This sleeve joins a gearmotor to the ball screw below it, in the buoyancy drive of an ocean float, and also drives the position sensor. Heights count from the top of the screw's lock nut.

- Both shafts are 12 mm, in line, with 4 x 4 x 16 mm keys to DIN 6885. The screw ends at 19 mm and the motor shaft at 21 mm. The keys are centred at 10 and 30 mm.
- The motor's mounting plate starts at 45 mm.
- Torque 22.4 N m at depth, 27.1 N m at the motor's limit, at 1.6 rpm.
- The sensor's gear has 73 teeth of module 0.8, on an axis 40.8 mm away, between 34 and 38 mm. The sensor has 20 turns for 46 of the screw.
- It must not creep along the shafts.
- Dry; 720 a year.

The centre distance fixes the pinion: 2 x 40.8 / 0.8 - 73 = 29 teeth. The sensor then makes 46 x 29 / 73 = 18.3 of its 20 turns. Cutting the teeth on the sleeve itself saves a part and a joint that could slip.

The keys settle the material. Each stands 1.5 mm into the sleeve over 12 mm of straight length, so 27.1 N m presses with 27 100 / 6.75 / 18 = 223 MPa. That is too near the yield of aluminium, so I use C45 and blacken it.

The sleeve is 38 mm long and starts 1 mm above the nut. Its body is 21 mm across, just under the teeth's 21.2 mm root, so the hob runs out freely. The teeth take the top 6 mm and overlap the 4 mm gear by 1 mm each side. The bore is reamed and one keyway broached right through, leaving 2.7 mm of wall over it. Two M3 set screws, one for each shaft, stop it creeping.

The model, in CadQuery:

```python
"""Coupling. Keyed to gearhead and screw; its teeth turn the potentiometer.

z = 0 is the sleeve's lower end, 1 mm above the top of the lock nut.
"""

import math
import cadquery as cq

SHAFT_D = 12
DRIVE_KEY_W = 4
KEYWAY_R = 7.8
COUPLING_D = 21
COUPLING_L = 38
COUPLING_SET_Z = (9, 26)
COUPLING_SET_ANGLE = 120
MODULE = 0.8
PINION_TEETH = 29
PINION_W = 6
BACKLASH = 0.06


def polar(radius, angle):
    return radius * math.cos(math.radians(angle)), radius * math.sin(math.radians(angle))


def radial(radius, angle):
    """A plane on a round wall, with its z pointing outward and its x up the wall."""
    return cq.Plane(origin=(*polar(radius, angle), 0), xDir=(0, 0, 1), normal=(*polar(1, angle), 0))


def half_section(*corners):
    """Half section of a round piece from corners (diameter, z)."""
    return cq.Workplane("XZ").polyline([(d / 2, z) for d, z in corners]).close()


def gear(teeth):
    """Involute spur gear, 20 degrees, with a tooth on +x."""
    pitch_r = MODULE * teeth / 2
    base_r, root_r, tip_r = pitch_r * math.cos(math.radians(20)), pitch_r - 1.25 * MODULE, pitch_r + MODULE
    involute = lambda r: math.degrees(math.tan(math.acos(base_r / r)) - math.acos(base_r / r)) if r > base_r else 0
    half = lambda r: 90 / teeth - math.degrees(BACKLASH / 2 / pitch_r) + involute(pitch_r) - involute(r)
    radii = [root_r + (tip_r - root_r) * k / 4 for k in range(5)]
    section = cq.Workplane("XY").moveTo(*polar(root_r, -half(root_r)))
    for angle in (360 * k / teeth for k in range(teeth)):
        rising, falling = ([polar(r, angle + side * half(r)) for r in radii] for side in (-1, 1))
        section = (
            section.spline(rising[1:], includeCurrent=True)
            .lineTo(*falling[-1])
            .spline(falling[-2::-1], includeCurrent=True)
            .lineTo(*polar(root_r, angle + 360 / teeth - half(root_r)))
        )
    return section.close()


pinion = gear(PINION_TEETH).extrude(PINION_W).translate((0, 0, COUPLING_L - PINION_W))
bore = half_section(
    (0, 0), (SHAFT_D + 0.8, 0), (SHAFT_D, 0.4), (SHAFT_D, COUPLING_L - 0.4), (SHAFT_D + 0.8, COUPLING_L), (0, COUPLING_L)
).revolve(360, (0, 0, 0), (0, 1, 0))
keyway = cq.Workplane("XY").box(KEYWAY_R, DRIVE_KEY_W, COUPLING_L, centered=(False, True, False))
set_holes = (
    cq.Workplane(radial(COUPLING_D / 2, COUPLING_SET_ANGLE))
    .pushPoints([(z, 0) for z in COUPLING_SET_Z])
    .circle(3 / 2)
    .extrude(-6)
)

result = (
    cq.Workplane("XY")
    .circle(COUPLING_D / 2)
    .extrude(COUPLING_L)
    .union(pinion)
    .cut(bore)
    .cut(keyway)
    .cut(set_holes)
)
```
